This part closes the front of a robot's elbow gearbox and carries the reducer that rolls the forearm. Datum: the housing's front face and the forearm's axis.

The housing has four M10 threads at (±80, ±80) and two 8 mm dowels at (±80, 0), standing 8 mm proud. Its front opens on a cast room up to 184 mm square, with bosses left round the screws and dowels. The gear chamber milled within it is a 106 mm circle with three lobes, 58 mm wide, whose ends centre 66 mm out at 41, 131 and 219 degrees, counted from the arm's left over the top. In the first lobe a screw head stands 6 mm out of the face.

The reducer's mounting face belongs 55 mm forward. It has a 182 mm pilot and eight M8 screws on a 160 mm circle, reaching 16 mm past that face. A 45 mm shaft turns through the middle.

Design for 1,700 N m of bending and 660 N m of roll torque. Grease must stay in. The axis needs a zero mark. Stay inside a 220 mm square; 20 a year.

At 20 a year I mill this from a 6061 block; a pattern would save little on so plain a shape. The block is 206 mm square and 58 mm deep. The front is cut back to a 30 mm flange round a 196 mm neck, which leaves the M10 heads open to a key.

Bending of 1,700 N m across the 160 mm screw spacing pulls about 5.3 kN on each of two M10, which is light for them.

The reducer sits in a 182 mm recess 3 mm deep, so its face lies at 55 mm. The eight M8 threads are 19 mm deep for 16 mm of screw. A 50 mm bore clears the shaft by 2.5 mm.

At the back, a 10 mm pocket repeats the milled chamber's outline and clears the screw head by 4 mm. The flat round it overlaps the cast room by at least 11 mm. Liquid sealant there and under the reducer's face keeps the grease in. One dowel enters a reamed hole; the other enters a slot with 0.5 mm of room each way, so the dowels' spacing cannot jam the fit. A dimple on the neck marks zero.

The model, in build123d:

```python
"""Gearbox nose. x runs forward along the forearm's axis, y to the arm's left, z up; the housing's front face is at x = 145."""

import math
from collections import namedtuple
from build123d import *

DRAFT = 1.5
LEAD = 0.5  # lead-in chamfer
DOWEL_D, DOWEL_FLOAT = 8, 0.5  # a pair's second dowel has this much room each way along its slot
SLIDE = 0.025  # seats that parts are slid on to by hand: the middle of f7
MARK_D = 3  # two such dimples face each other at each arm axis's zero, so that a motor's turn count can be found again
PITCH = {3: 0.5, 4: 0.7, 5: 0.8, 6: 1, 8: 1.25, 10: 1.5, 12: 1.75, 16: 2, 20: 2.5, 24: 3}
CLEAR = {3: 3.4, 4: 4.5, 5: 5.5, 6: 6.6, 8: 9, 10: 11, 12: 13.5, 16: 17.5, 20: 22}
Reducer = namedtuple("Reducer", "d case_length out_d length case_pcd case_n case_m grip out_pcd out_n out_m in_d bore")
R4 = Reducer(182, 58, 136, 68, 160, 8, 8, 44, 96, 8, 8, 60, 40)
PILOT = 3  # depth of the recesses that centre a reducer
Pair = namedtuple("Pair", "module pinion wheel width")
G4 = Pair(1.5, 23, 65, 10)
GEARBOX_FRONT = 145
GEARBOX_HALF = 104
WRIST_DRIVES = {"J4": (41, 133), "J5": (131, 120), "J6": (219, 107)}  # each motor's angle round the forearm's axis and its gear's x
NOSE_FRONT, NOSE_SCREW = 203, 80
NOSE_DOWELS = [(80, 0), (-80, 0)]


def polar(r, angle, about=(0, 0)):
    return (about[0] + r * math.cos(math.radians(angle)), about[1] + r * math.sin(math.radians(angle)))


def ring(pcd, n, start=None, about=(0, 0)):
    """Points on a bolt circle; they straddle the sketch's first axis unless a start angle is given."""
    return [polar(pcd / 2, (180 / n if start is None else start) + k * 360 / n, about) for k in range(n)]


def corners(w, h, about=(0, 0)):
    return [(about[0] + i * w / 2, about[1] + j * h / 2) for i, j in ((-1, -1), (1, -1), (1, 1), (-1, 1))]


def point(axis, at, level):
    return {"x": (level, at[0], at[1]), "y": (at[0], level, at[1]), "z": (at[0], at[1], level)}[axis]


def across(axis, level):
    return {"x": Plane.YZ.offset(level), "y": Plane.XZ.offset(-level), "z": Plane.XY.offset(level)}[axis]


def along(way, at=(0, 0), level=0, turn=0):
    """A place whose z points along way ("+x" ... "-z")."""
    z = point(way[1], (0, 0), 1 if way[0] == "+" else -1)
    return Plane(point(way[1], at, level), (0, 1, 0) if way[1] == "x" else (1, 0, 0), z).location * Rot(0, 0, turn)


def outline(*points):
    """A polygon through (u, v) or (u, v, corner radius)."""
    area = sum(a[0] * b[1] - a[1] * b[0] for a, b in zip(points, points[1:] + points[:1]))
    with BuildSketch() as s:
        Polygon(*[p[:2] for p in points[::1 if area > 0 else -1]], align=None)
        for u, v, r in (p for p in points if len(p) > 2):
            fillet(s.vertices().sort_by_distance((u, v, 0))[0], r)
    return s.sketch


def oblong(u0, u1, v0, v1, r=0):
    return outline(*[(*p, r) if r else p for p in ((u0, v0), (u1, v0), (u1, v1), (u0, v1))])


def square(w, h, r=0, about=(0, 0)):
    return oblong(about[0] - w / 2, about[0] + w / 2, about[1] - h / 2, about[1] + h / 2, r)


def disc(d, at=(0, 0)):
    with BuildSketch() as s:
        with Locations(at):
            Circle(d / 2)
    return s.sketch


def slot(a, b, w):
    with BuildSketch() as s:
        SlotCenterPoint(((a[0] + b[0]) / 2, (a[1] + b[1]) / 2), b, w)
    return s.sketch


def merged(*shapes, less=(), blend=0):
    """The shapes as one, without those in less; blend rounds every corner that is left."""
    with BuildSketch() as s:
        for shape in shapes:
            add(shape)
        if less:
            add([f for shape in less for f in shape.faces()], mode=Mode.SUBTRACT)
        if blend:
            ends = [(e @ t, e % t) for e in s.edges() for t in (0, 1)]
            ways = lambda v: [w for p, w in ends if (p - Vector(v)).length < 1e-4]
            fillet([v for v in s.vertices() if ways(v)[0].cross(ways(v)[1]).length > 0.01], blend)
    return s.sketch


def pierced(shape, points, d):
    with BuildSketch() as s:
        add(shape)
        with Locations(*points):
            Circle(d / 2, mode=Mode.SUBTRACT)
    return s.sketch


def prism(axis, shape, a, b, mode=Mode.ADD):
    return extrude(across(axis, a) * shape, abs(b - a), dir=point(axis, (0, 0), 1 if b > a else -1), mode=mode)


def rods(axis, points, d, a, b, mode=Mode.ADD):
    with Locations(*[along("+" + axis, p, (a + b) / 2) for p in points]):
        Cylinder(d / 2, abs(b - a), mode=mode)


def spun(profile, place=Location(), mode=Mode.ADD):
    """A body of revolution through (radius, z) or (radius, z, corner radius) about the z of place."""
    revolve(place * (Plane.XZ * outline(*profile)), Axis.Z.located(place), mode=mode)


def drafted(axis, shape, parting, to, edge=0, draft=DRAFT):
    """A solid that rises from the parting with draft, its far edge rounded."""
    with BuildPart() as p:
        extrude(shape, abs(to - parting), taper=draft)
        if edge:
            fillet(p.faces().sort_by(Axis.Z)[-1].edges(), edge)
    solid = p.part.solid()
    return across(axis, parting) * (solid if (to > parting) != (axis == "y") else solid.mirror(Plane.XY))


def inset(shape, by):
    with BuildSketch() as s:
        add(shape)
        if by:
            offset(amount=-by)
    return s.sketch


def billet(axis, shape, top, bottom):
    """Milled all round from a block."""
    prism(axis, shape, top, bottom)


def pocket(axis, shape, mouth, floor, lead=0):
    prism(axis, shape, mouth, floor, Mode.SUBTRACT)
    if lead:
        add(drafted(axis, inset(shape, -lead), mouth, mouth + math.copysign(1.5 * lead, floor - mouth), draft=45), mode=Mode.SUBTRACT)


def drill(axis, points, d, mouth, floor):
    rods(axis, points, d, mouth, floor, Mode.SUBTRACT)


def blind(axis, points, d, mouth, floor):
    """A hole that ends in the drill's point."""
    depth = abs(floor - mouth)
    for p in points:
        spun([(0, 0), (d / 2, 0), (d / 2, depth), (0, depth + 0.3 * d)], along("+-"[floor < mouth] + axis, p, mouth), Mode.SUBTRACT)


def zero_mark(axis, at, surface):
    blind(axis, [at], MARK_D, surface, surface - math.copysign(2.5, surface))


def counterbore(axis, points, d, mouth, floor):
    rods(axis, points, d, mouth, floor, Mode.SUBTRACT)


def seat(axis, points, d, mouth, floor, lead=LEAD, slope=45):
    """A reamed or bored hole, H7, with its lead-in."""
    depth, ramp = abs(floor - mouth), lead / math.tan(math.radians(slope))
    for p in points:
        spun([(0, 0), (d / 2 + lead, 0), *[(d / 2, ramp)] * bool(lead), (d / 2, depth), (0, depth)], along("+-"[floor < mouth] + axis, p, mouth), Mode.SUBTRACT)


def dowel_seats(axis, points, mouth, floor):
    """A reamed hole locates the piece; a slot that points at it clocks it, and takes up the scatter of the dowels' distance."""
    hole, (u, v) = points
    seat(axis, [hole], DOWEL_D, mouth, floor)
    pocket(axis, slot((u - DOWEL_FLOAT, v), (u + DOWEL_FLOAT, v), DOWEL_D + SLIDE), mouth, floor, LEAD)


def tapped(axis, points, m, mouth, end, through=False):
    """Threads at their major diameter; a blind one is drilled two pitches deeper."""
    rods(axis, points, m, mouth, end, Mode.SUBTRACT)
    if not through:
        rods(axis, points, m - PITCH[m], end, end + math.copysign(2 * PITCH[m], end - mouth), Mode.SUBTRACT)


def centres(pair):
    return pair.module * (pair.pinion + pair.wheel) / 2


O = [(0, 0)]


def gear_chamber(about):
    return merged(disc(106, about), *[slot(about, polar(centres(G4), angle, about), 58) for angle, _ in WRIST_DRIVES.values()], blend=6)


j4_face, screws = NOSE_FRONT - PILOT, corners(2 * NOSE_SCREW, 2 * NOSE_SCREW)
with BuildPart() as p:
    billet("x", square(2 * GEARBOX_HALF - 2, 2 * GEARBOX_HALF - 2, 34), GEARBOX_FRONT, NOSE_FRONT)
    pocket("x", pierced(disc(290), O, R4.d + 14), NOSE_FRONT, GEARBOX_FRONT + 30)
    seat("x", O, R4.d, NOSE_FRONT, j4_face)
    counterbore("x", O, 50, j4_face, GEARBOX_FRONT + 9)
    tapped("x", ring(R4.case_pcd, R4.case_n), R4.case_m, j4_face, j4_face - 19)
    drill("x", screws, CLEAR[10], GEARBOX_FRONT + 30, GEARBOX_FRONT)
    pocket("x", gear_chamber((0, 0)), GEARBOX_FRONT, GEARBOX_FRONT + 10)
    dowel_seats("x", NOSE_DOWELS, GEARBOX_FRONT, GEARBOX_FRONT + 10)
    zero_mark("z", (NOSE_FRONT - 7, 0), R4.d / 2 + 7)

result = p.part
```
